Two of these toothed discs, side by side, drive one plastic link track on a small robot. With two tracks a robot, that is 2,000 discs a year.

The track has a pitch of 8 mm. Its hinge knuckles have a radius of 1.5 mm and are what the teeth push on. The teeth of one disc come up through windows 4 mm wide, and the track can wander 0.8 mm sideways. One turn should lay about 150 mm of track.

From the disc's centre: the hub's shank is 7.7 mm across with two flats 6.3 mm apart, and it must turn the disc. A 10 mm sleeve and a 14 mm shoulder or 12 mm washer clamp the disc around it. Three M3 screws on a 21 mm circle hold the standoffs to the other disc.

At stall the track pulls with 38 N, and all of it may land on one tooth. Dry indoor use, with dust.

Nineteen teeth lay 19 x 8 = 152 mm a turn and put the track's pins on a radius of 24.3 mm. Two thousand a year don't pay for a die with this outline, so the disc is laser-cut from 2 mm 5052-H32, then tumbled. In the 4 mm window, 2 mm of thickness leaves 1 mm a side, more than the track's wander.

Each seat has a radius of 1.8 mm for the 1.5 mm knuckle and wraps 160 degrees, so its sides stand nearly square to the pull. The flanks then curve away at 3.5 mm radius to let the next knuckle swing in. The tips reach 54 mm across, 2.7 mm beyond the pins, with rounded corners.

A tooth is about 4.4 mm thick at the seat. With 38 N at its tip it sees less than 20 MPa.

The centre hole is 8 mm with flats 6.6 mm apart, which slides over the shank and takes the torque. Three windows lighten the disc and leave a rim of 3.6 mm under the seats.

CAD program (FreeCAD, mm):

```python
"""Sprocket disc."""

import math
import FreeCAD as App
import Part
from FreeCAD import Vector

M3_CLOSE = 3.2
DISC_T = 2
WINDOW_CORNER_R = 1
LINK_PITCH, KNUCKLE_R = 8, 1.5
SPROCKET_TEETH = 19
SPROCKET_D = 54
SPROCKET_BOLT_CIRCLE = 21
SEAT_R, SEAT_ARC, SEAT_PLAY = 1.8, 160, 0.15  # the seat cups the track's knuckle, and its sides stand square to the link's pull
FLANK_R, TOOTH_TIP_R = 3.5, 0.7  # the flank curves away inside the path of a knuckle that swings in; one arc
SPROCKET_WINDOW_IN_R, SPROCKET_WINDOW_OUT_R, SPROCKET_WINDOW_ARC = 10, 19, 66
SPROCKET_PITCH_R = LINK_PITCH / 2 / math.sin(math.pi / SPROCKET_TEETH)
DRIVE_HOLE_D = 8
DRIVE_HOLE_AF = 6.6

Z = Vector(0, 0, 1)


def polar(radius, angle):
    return Vector(radius * math.cos(math.radians(angle)), radius * math.sin(math.radians(angle)), 0)


def mirrored(p):
    return Vector(p.x, -p.y, p.z)


def short_arc(centre, start, end):
    """The shorter arc about centre from start to end."""
    middle = (start + end) * 0.5 - centre
    middle = centre + middle * ((start - centre).Length / middle.Length)
    return Part.Arc(start, middle, end).toShape()


def windows(inner, outer, arc):
    """Three sector windows, between the standoffs at 0, 120 and 240 degrees."""
    a, b = 60 - arc / 2, 60 + arc / 2
    wire = Part.Wire([
        Part.Arc(polar(inner, a), polar(inner, 60), polar(inner, b)).toShape(),
        Part.LineSegment(polar(inner, b), polar(outer, b)).toShape(),
        Part.Arc(polar(outer, b), polar(outer, 60), polar(outer, a)).toShape(),
        Part.LineSegment(polar(outer, a), polar(inner, a)).toShape(),
    ])
    one = Part.Face(wire).extrude(Z * DISC_T)
    corners = [e for e in one.Edges if e.BoundBox.ZLength > DISC_T / 2]
    one = one.makeFillet(WINDOW_CORNER_R, corners)
    return [one.rotated(Vector(0, 0, 0), Z, 120 * k) for k in range(3)]


def sprocket_disc_outline():
    step, tip = 360 / SPROCKET_TEETH, SPROCKET_D / 2
    seat = Vector(SPROCKET_PITCH_R - KNUCKLE_R - SEAT_PLAY + SEAT_R, 0, 0)
    flank = seat + polar(SEAT_R + FLANK_R, 180 - SEAT_ARC / 2)  # centre of the flank's arc, tangent to the seat
    foot = seat + polar(SEAT_R, 180 - SEAT_ARC / 2)

    # the tip's rounding touches the flank and the tip circle from inside
    reach, inset = tip - TOOTH_TIP_R, FLANK_R - TOOTH_TIP_R
    turn = math.acos((reach**2 + flank.Length**2 - inset**2) / (2 * reach * flank.Length))
    crest_angle = math.degrees(math.atan2(flank.y, flank.x) - turn)
    rounding = polar(reach, crest_angle)
    shoulder = flank + (rounding - flank) * (FLANK_R / inset)
    crest = polar(tip, crest_angle)

    tooth = [
        short_arc(mirrored(rounding), mirrored(crest), mirrored(shoulder)),
        short_arc(mirrored(flank), mirrored(shoulder), mirrored(foot)),
        Part.Arc(mirrored(foot), seat - Vector(SEAT_R, 0, 0), foot).toShape(),
        short_arc(flank, foot, shoulder),
        short_arc(rounding, shoulder, crest),
        Part.Arc(crest, polar(tip, step / 2), polar(tip, step - crest_angle)).toShape(),
    ]
    edges = [e.rotated(Vector(0, 0, 0), Z, k * step) for k in range(SPROCKET_TEETH) for e in tooth]
    return Part.Face(Part.Wire(edges))


outline = sprocket_disc_outline()
disc = outline.extrude(Z * DISC_T)

openings = windows(SPROCKET_WINDOW_IN_R, SPROCKET_WINDOW_OUT_R, SPROCKET_WINDOW_ARC)
for k in range(3):
    openings.append(Part.makeCylinder(M3_CLOSE / 2, DISC_T, polar(SPROCKET_BOLT_CIRCLE / 2, 120 * k)))

drive_flats = Part.makeBox(DRIVE_HOLE_AF, 2 * DRIVE_HOLE_D, DISC_T, Vector(-DRIVE_HOLE_AF / 2, -DRIVE_HOLE_D, 0))
openings.append(Part.makeCylinder(DRIVE_HOLE_D / 2, DISC_T).common(drive_flats))

for opening in openings:
    disc = disc.cut(opening)

result = disc
Part.show(result)
```
